The key side of a two-part handle by which a welder guides a robot. 500 a year.

Datum: the handle's axis and the tool flange's face, distances toward the torch. Across, + is to the right as one faces the keys with the torch down.
- Core: Ø74 disc from 0 to 6, its edge toward the torch chamfered 2 mm; Ø62 end from 110 to 124, with a flat 28 mm off axis from 110 to 116, stepped down to 26.4 mm from 110 to 111.3
- Tool body: Ø63 rim, then Ø78 from −6 back
- Other half: meets this one at the axis; four 2.9 mm tapping screws come from it at ±25 across, at 18 and 103
- Key mat: 42.6 × 57 × 3, corners R7.5, centred at 79, front face 26.5 off axis
- Key board: 43 × 58 × 1.6, screwed to the core right behind the mat
- Keys, from the mat's centre: four 17.5 × 10 at (±10.2, ±20.5); five 9.5 × 7.5 at (−14, −6), (0, −6), (−14, 6.5), (0, 6.5), (14, 6.5); one Ø10.5 at (14, −6). Corners R1.5, but R6 on the outermost corner of each 17.5 × 10
- Cable neck: Ø7 at 11, on the parting, on the + side
- Gloved hand; spatter, dust

The shape follows a hand, and it needs windows, bosses and seats in one thin piece. That is an injection moulding, in PC-ABS V0 because of the spatter. The wall is 2.5 mm, but about 2.2 mm beside the mat, and 1.8 mm at its thinnest, round the Ø74 disc.

From a 79 mm cup at the tool body the shell narrows to a 57 mm neck and widens to 60 to 65 mm where the hand holds it. The keys need a flat, so a 45 × 60 mm panel is sunk to 29 mm off axis. Its windows leave 0.3 mm round each key, and a pocket behind it holds the mat. The pocket's long edges cut into the curved sides, so the section is fuller there: a fullness of 4 in GRIP_ROWS leaves about 2.2 mm of wall. With 3.3 it would be only 1.1 mm, too thin to count on V0, which many such grades reach only from 1.5 mm.

A rib with a Ø67 opening hooks behind the Ø74 disc, so the handle can't slide off toward the torch. It still clears the Ø63 rim by 2 mm. Two ribs rest on the core's flat and stop it turning.

Four bosses take the tapping screws. Along most of both seams a lip 1 mm thick and 1.2 high covers the gap against dust. The skin has 1.5° of draft toward the parting.

The model, in build123d:

```python
"""Grip front. The tool flange's face is at z = -44, and z falls toward the torch; the keys face -y."""

import functools
import math
from build123d import *

TOOL_FACE = -38
TOOL_FLANGE = -44
FLANGE_D = 63
# z, half width, depth toward the keys, fullness of the key side; 4 keeps enough wall beside the mat's pocket
GRIP_ROWS = [(TOOL_FACE, 39.5, 39.5, 2), (-46, 39.5, 39.5, 2), (-53, 38.8, 38.8, 2), (-59, 35, 35, 2), (-64, 30.5, 30.5, 2), (-71, 28.5, 28.5, 2),
             (-83, 30, 29.5, 2.5), (-97, 31.7, 31, 4), (-120, 32, 31, 4), (-140, 32.6, 31.3, 4), (-152, 35.5, 33.5, 2.6), (-161, 36, 36, 2)]
GRIP_SECTIONS, END_CONE = 41, 0.1
GRIP_LIP, GRIP_END, TORCH_Z, TORCH_D, TORCH_T = 68, -164.5, -168, 62, 8
GRIP_WALL = 2.5
GRIP_SCREWS = [(x, z) for x in (-25, 25) for z in (-62, -147)]
GRIP_ENTRY = (-55, 7)
CORE_D = 74
CORE_T = 4.5
CORE_END_T = 6
CORE_KEY = 28
KEY_RIBS = (-10.5, 10.5)
KEY_RIB_T = 2.4
INSULATOR_T = 1.5
CORE_TOP = TOOL_FLANGE - INSULATOR_T
CORE_UNDER = CORE_TOP - CORE_T
LAP, LAP_ENDS = (1.35, 1, 1.2), (-69, -156)  # set back from the skin, thick, high
PANEL_Y = -29
PANEL_Z = -123
PANEL_SIZE = (45, 60)
KEY_PLAY = 0.3
WIDE_KEYS, WIDE_KEY = [(x, z) for x in (-10.2, 10.2) for z in (-102.5, -143.5)], (17.5, 10)
SMALL_KEYS, SMALL_KEY = [(-14, -117), (0, -117), (-14, -129.5), (0, -129.5), (14, -129.5)], (9.5, 7.5)
ROUND_KEY, ROUND_KEY_D = (14, -117), 10.5
MAT_SIZE = (42.6, 57)
MAT_R = 7.5
MAT_T = 3
UP = (Align.CENTER, Align.CENTER, Align.MIN)
DOWN = (Align.CENTER, Align.CENTER, Align.MAX)


def chamfered(profile):
    """The corners (diameter, z) of a turned profile; a third number chamfers that corner."""
    out = []
    for before, here, after in zip(profile[-1:] + profile[:-1], profile, profile[1:] + profile[:1]):
        if len(here) == 2:
            out.append(here)
            continue
        for other in (before, after):
            share = here[2] / math.hypot((other[0] - here[0]) / 2, other[1] - here[1])
            out.append((here[0] + (other[0] - here[0]) * share, here[1] + (other[1] - here[1]) * share))
    return out


def half_section(profile, radii=()):
    """A profile as a sketch to revolve about Z; radii: (number of the corner, radius)."""
    corners = [(d / 2, z) for d, z in chamfered(profile)]
    with BuildSketch() as sketch:
        Polygon(*corners, align=None)
        for number, radius in radii:
            fillet(sketch.vertices().sort_by_distance((*corners[number], 0))[0], radius)
    return Plane.XZ * sketch.sketch


def polar(radius, angle, z=0):
    return Vector(radius * math.cos(math.radians(angle)), radius * math.sin(math.radians(angle)), z)


def radial(radius, angle, z):
    """A place on a round wall, its z pointing outward and its x along the wall's axis."""
    return Plane(polar(radius, angle, z), x_dir=(0, 0, 1), z_dir=polar(1, angle)).location


def turned(profile):
    with BuildPart() as part:
        revolve(half_section(profile), Axis.Z)
    return part.part


def grip_row(z):
    """Half width, depth and fullness at z, on curves through GRIP_ROWS that never overshoot."""
    rows = GRIP_ROWS
    rates = [[(v - u) / (b[0] - a[0]) for u, v in zip(a[1:], b[1:])] for a, b in zip(rows, rows[1:])]
    slopes = [[0] * 3, *([2 * p * q / (p + q) if p * q > 0 else 0 for p, q in zip(a, b)] for a, b in zip(rates, rates[1:])), [0] * 3]
    z = min(max(z, rows[-1][0]), rows[0][0])
    k = next(k for k in range(len(rows) - 1) if z >= rows[k + 1][0])
    h = rows[k + 1][0] - rows[k][0]
    t = (z - rows[k][0]) / h
    return [(1 + 2 * t) * (1 - t) ** 2 * a + t * (1 - t) ** 2 * h * p + t * t * (3 - 2 * t) * b + t * t * (t - 1) * h * q for a, b, p, q in zip(rows[k][1:], rows[k + 1][1:], slopes[k], slopes[k + 1])]


@functools.cache
def grip_half(side, wall=0.0):
    """Half of the grip as a solid, side -1 with the keys. With a wall it is the room inside, which passes the ends and the parting by 1."""
    past, sections = bool(wall), []
    top, bottom = GRIP_ROWS[0][0] + past, GRIP_ROWS[-1][0] - past
    for k in range(GRIP_SECTIONS + 1):
        z = top + (bottom - top) * k / GRIP_SECTIONS
        half, deep, full = grip_row(z)
        deep, full = (deep, full) if side < 0 else (half, 2)
        thick = wall * math.hypot(1, (grip_row(z + 2)[0] - grip_row(z - 2)[0]) / 4)
        half, deep, lean, points = half - thick, deep - thick + past, math.tan(math.radians(1.5)), []
        for angle in range(0, 181, 15):
            way = polar(1, angle)
            reach = ((abs(way.X) / half) ** full + (abs(way.Y) / deep) ** full) ** (-1 / full)
            points.append(Vector(reach * way.X * (1 - lean * reach * way.Y / half), side * (reach * way.Y - past), z))
        step = (points[1] - points[0]).length
        curve = Edge.make_spline(points, [Vector(-lean, side * way, 0) * step for way in (1, -1)], parameters=list(range(13)), scale=False)
        sections.append(Wire([curve, Edge.make_line(points[-1], points[0])]))
    return Solid.make_loft(sections)


def key_plane(y):
    """A plane that faces as the keys do, with its x and y along the grip's x and z."""
    return Plane((0, y, 0), x_dir=(1, 0, 0), z_dir=(0, -1, 0))


def key_sketch(grow=0.0):
    with BuildSketch() as keys:
        with Locations(*SMALL_KEYS):
            RectangleRounded(SMALL_KEY[0] + grow, SMALL_KEY[1] + grow, 1.5 + grow / 2)
        with Locations(ROUND_KEY):
            Circle((ROUND_KEY_D + grow) / 2)
        for x, z in WIDE_KEYS:
            with BuildSketch(mode=Mode.PRIVATE) as key:
                with Locations((x, z)):
                    Rectangle(WIDE_KEY[0] + grow, WIDE_KEY[1] + grow)
                corners = key.vertices().sort_by_distance((0, PANEL_Z, 0))
                fillet(corners[:3], 1.5 + grow / 2)
                fillet(key.vertices().sort_by_distance((0, PANEL_Z, 0))[-1], 6 + grow / 2)
            add(key.sketch)
    return keys.sketch


def mat_sketch(grow=0.0):
    with BuildSketch() as mat:
        with Locations((0, PANEL_Z)):
            RectangleRounded(MAT_SIZE[0] + grow, MAT_SIZE[1] + grow, MAT_R + grow / 2)
    return mat.sketch


def grip_outside(side):
    """The half's outside with its end lip; on the key side less the panel."""
    with BuildPart() as outside:
        add(grip_half(side))
        with BuildSketch(Plane.XY.offset(GRIP_END)):
            Circle(GRIP_LIP / 2)
            split(bisect_by=Plane.XZ, keep=Keep.TOP if side < 0 else Keep.BOTTOM)
        extrude(amount=GRIP_ROWS[-1][0] - GRIP_END)
        # The end faces are slightly coned, for draft
        for bore, z, way in ((CORE_D, TOOL_FACE, -1), (GRIP_LIP - 0.4, GRIP_ROWS[-1][0], 1), (TORCH_D - 0.4, GRIP_END, 1)):
            revolve(half_section([(bore, z), (bore, z - 4 * way), (bore + 12, z - 4 * way), (bore + 12, z + 6 * END_CONE * way)]), Axis.Z, mode=Mode.SUBTRACT)
        if side < 0:
            with BuildSketch(key_plane(PANEL_Y)):
                with Locations((0, PANEL_Z)):
                    RectangleRounded(*PANEL_SIZE, 8)
            extrude(amount=6, taper=-20, mode=Mode.SUBTRACT)
    return outside.part


def grip_bores(beyond=1.0):
    """The seats round the core's two flanges; a rib behind the upper flange keeps the shell on."""
    seat, rib, ledge = CORE_D + 0.4, FLANGE_D + 4, TORCH_Z + TORCH_T + 2
    slope, under = END_CONE * (seat - rib) / 2, CORE_UNDER
    return [turned([(0, TOOL_FACE + beyond), (seat, TOOL_FACE + beyond), (seat, TOOL_FLANGE + GRIP_WALL), (rib, TOOL_FLANGE + GRIP_WALL - slope), (rib, TOOL_FLANGE + slope), (seat, TOOL_FLANGE), (seat, under + 1), (seat - 6, under - 2), (0, under - 2)]),
            turned([(0, GRIP_END - beyond), (TORCH_D, GRIP_END - beyond), (TORCH_D, ledge + 1), (0, ledge + 1)])]


def grip_room(side, beyond=1.0):
    """What the mould's core forms: the hollow and the seats of core and keypad, less the screw bosses."""
    ledge = TORCH_Z + TORCH_T + 2
    with BuildPart() as room:
        add(grip_half(side, GRIP_WALL))
        revolve(half_section([(0, ledge - 1), (TORCH_D - 2, ledge - 1), (TORCH_D + 18, ledge + 1), (TORCH_D + 18, TOOL_FLANGE - 2), (0, TOOL_FLANGE - 2)]), Axis.Z, mode=Mode.INTERSECT)
        if side < 0:
            with BuildSketch(key_plane(PANEL_Y + GRIP_WALL)):
                with Locations((0, PANEL_Z)):
                    RectangleRounded(PANEL_SIZE[0] + 3, PANEL_SIZE[1] + 3, 9.5)
            extrude(amount=10, taper=-20, mode=Mode.SUBTRACT)
            extrude(key_plane(PANEL_Y + GRIP_WALL) * mat_sketch(2 * KEY_PLAY), -2 * MAT_T, taper=-2)
        add(grip_bores(beyond))
        if side < 0:
            # Two ribs bear on the whole height of the core's flat
            with BuildSketch(key_plane(-CORE_KEY - 0.1)):
                with Locations(*((x, ledge + 2) for x in KEY_RIBS)):
                    Rectangle(KEY_RIB_T, CORE_END_T + 2)
            extrude(amount=10, taper=-1, mode=Mode.SUBTRACT)
        for x, z in GRIP_SCREWS:
            with Locations(radial(0, 90 * side, 0) * Pos(z, side * x, 0)):
                Cone(3 + 1.2 * (side > 0), 3.35 + 1.5 * (side > 0), 30, align=UP, mode=Mode.SUBTRACT)
    return room.part


def grip_screw_seats():
    return [Pos(x, 3, z) * Rot(-90, 0, 0) for x, z in GRIP_SCREWS]


def grip_openings(side):
    """What the mould's cavity forms through the wall: the keys' windows or the screws' wells."""
    with BuildPart() as openings:
        if side < 0:
            extrude(key_plane(PANEL_Y + GRIP_WALL) * key_sketch(2 * KEY_PLAY), 8)
        else:
            with Locations(*grip_screw_seats()):
                Cone(3, 3.4, 30, align=UP)
                Cylinder(1.6, 3, align=DOWN)
    return openings.part


def grip_pins(side):
    """Holes that the mould's core forms: the screws' pilots, and half of the hole for the lead's grommet."""
    with BuildPart() as pins:
        with Locations(radial(25, 0, GRIP_ENTRY[0])):
            Cylinder(GRIP_ENTRY[1] / 2, 20, align=UP)
        if side < 0:
            for x, z in GRIP_SCREWS:
                half, deep, full = grip_row(z)
                with Locations(Pos(x, 0, z) * Rot(90, 0, 0)):
                    Cone(1.2, 0.9, deep * (1 - (abs(x) / half) ** full) ** (1 / full) - 2 * GRIP_WALL, align=UP)
    return pins.part


def grip_lap(side):
    """The lip along each seam of the front shell, or the rebate for it in the back shell."""
    back, thick, high = LAP
    outer, inner, more = (back, back + thick, 0) if side < 0 else (back - 0.1, 2 * GRIP_WALL, 0.2)
    zs = [LAP_ENDS[0] + more + (LAP_ENDS[1] - LAP_ENDS[0] - 2 * more) * k / 20 for k in range(21)]
    with BuildPart() as lap:
        with BuildSketch(key_plane(0)):
            for way in (-1, 1):
                with BuildLine():
                    first, second = (Spline(*((way * (grip_row(z)[0] - inset), z) for z in zs)) for inset in (outer, inner))
                    Line(first @ 0, second @ 0)
                    Line(first @ 1, second @ 1)
                make_face()
        extrude(amount=high + more, dir=(0, 1, 0))
    return lap.part


side = -1

with BuildPart() as part:
    add(grip_outside(side))
    add([grip_room(side), grip_openings(side), grip_pins(side)], mode=Mode.SUBTRACT)
    add(grip_lap(side), mode=Mode.ADD if side < 0 else Mode.SUBTRACT)

result = part.part
```
